A swinging arm that cuts and wipes film needs a horizontal link between its pivot and its upright. The pivot is a vertical 25 mm shaft, taken as datum; the upright is 60 × 60 × 3 mm steel tube, its axis 320 mm away, rising from a 45° mitre. At the pivot the link passes between two bearing units whose facing ends are 67 mm apart, and behind it a fixed plate stands 90 mm from the shaft's axis. The link swings through 83°, carries about 100 N·m from the arm's weight and takes up to 21 N·m of drive torque. Indoor use, 60 a year.

The link carries mostly bending, and must turn the corner into the upright. It therefore uses the same S235 tube, 60 × 60 × 3 mm, with one end sawn at 45° to match the mitre and the other square. At 60 mm high it leaves 3.5 mm to the bearing unit above and below.

The axis is 356 mm long: 320 mm to the shaft and 36 mm beyond it, which leaves steel all round the hole. The rear corners then swing on a radius of √(36² + 30²) = 47 mm, well inside the fixed plate at 90 mm.

A 25 mm hole goes through the top and bottom walls, and the shaft is welded into both, so two seats 57 mm apart hold it square. Through the hole, the section modulus falls to about 7,700 mm³. The 100 N·m then gives 13 MPa.

The model, in OpenSCAD:

```openscad
// Wipe crank. It lies along z, from the upright's axis at z = 0 to the pivot shaft's at z = 320; x is up.

$fn = 96;

eps = 0.5;

UCFL205_BORE = 25;  // oval flanged bearing unit
GANTRY_WIDE = 3600;
POST = 140;
POST_X = (GANTRY_WIDE - POST) / 2;
CRANK = 60;
CRANK_TUBE = [CRANK, CRANK, 3];
CRANK_X = 1410;

module rectangle_rounded(wide, high, r) {
    offset(r = r)
        square([wide - 2 * r, high - 2 * r], center = true);
}

// Hollow section along z, long on its axis. A mitre leans an end by its angle as x grows.
module box_tube(section, long, mitres = [0, 0]) {
    wide = section[0];
    high = section[1];
    wall = section[2];
    edge = wide / 2 + 0.5;
    low = tan(mitres[0]) * edge;
    top = tan(mitres[1]) * edge;

    intersection() {
        translate([0, 0, -wide])
            linear_extrude(height = long + 2 * wide)
                difference() {
                    rectangle_rounded(wide, high, 2 * wall);
                    rectangle_rounded(wide - 2 * wall, high - 2 * wall, wall);
                }
        rotate([90, 0, 0])
            linear_extrude(height = 2 * high, center = true)
                polygon([[-edge, -low], [edge, low], [edge, long + top], [-edge, long - top]]);
    }
}

module wipe_crank() {
    difference() {
        box_tube(CRANK_TUBE, POST_X + 36 - CRANK_X, [45, 0]);

        // pivot shaft's hole, through both walls
        translate([0, 0, POST_X - CRANK_X])
            rotate([0, 90, 0])
                cylinder(d = UCFL205_BORE, h = CRANK + 2 * eps, center = true);
    }
}

wipe_crank();
```
